- A servo motor's rotor has ten magnets on a steel core, 38 mm long. This is one sheet of that core.
- Magnets: flat backs 8.2 wide, 14.23 from the axis with their glue; round outsides on a 34.4 circle. They must sit at even spacing while the glue cures.
- Shaft: knurled seat, 17.06 across.
- End plates: 33 outside, glued on.
- The sheets must line up with one another while they are bonded into a pack.
- 3.81 N m peak, 3000 rpm. Low inertia is welcome.
- Half a pole's flux, about 0.13 mWb, passes between neighbouring magnets.
- 30,000 motors a year, 76 sheets in each.

Ten flats, 14.2 from the axis, take the magnets' backs and leave 0.03 for glue. Between them stand ribs 0.8 wide and 0.9 high. They leave 8.39 mm of flat, so each 8.2 magnet is placed within 0.1 a side without a fixture. The ribs stay well below the magnets' outside.

Between two magnets the iron is 6.4 deep. It carries 0.13 mWb / (6.4 x 38 mm²) = 0.5 T, so there is steel to spare. Ten 3.5 mm holes at radius 11.3 take some of it out. They lie behind the middle of each magnet, where the flux divides to either side. The same holes go over the pins of the bonding fixture and line the sheets up.

The bore is 17, a press of 0.06 on the knurl. I stamp 0.5 mm M400-50A with bonding varnish. Bore, holes and outline come in one stroke, so the finished pack runs true.

The part in CadQuery (millimetres):

```python
"""Rotor lamination. The holes lighten the core, and line the sheets up on the pins of the fixture in which they are baked to one pack."""

from math import cos, radians
import cadquery as cq

SHEET_T = 0.5
POLES, CORE_FLATS, CORE_BORE, CORE_RIB, CORE_HOLE, CORE_HOLE_R = 10, 28.4, 17, 0.8, 3.5, 11.3

# Ten flats for the magnets, with a rib between each two.
half = 180 / POLES
tip = CORE_FLATS / 2 / cos(radians(half))

core = (
    cq.Workplane("XY")
    .polygon(POLES, 2 * tip)
    .extrude(SHEET_T)
    .rotate((0, 0, 0), (0, 0, 1), half)
)
ribs = (
    cq.Workplane("XY")
    .polarArray(tip, half, 360, POLES)
    .rect(2 * CORE_RIB, CORE_RIB)
    .extrude(SHEET_T)
)

lamination = (
    core.union(ribs)
    .faces(">Z")
    .workplane(origin=(0, 0, 0))
    .hole(CORE_BORE)
    .polarArray(CORE_HOLE_R, 0, 360, POLES)
    .hole(CORE_HOLE)
)

result = lamination
```
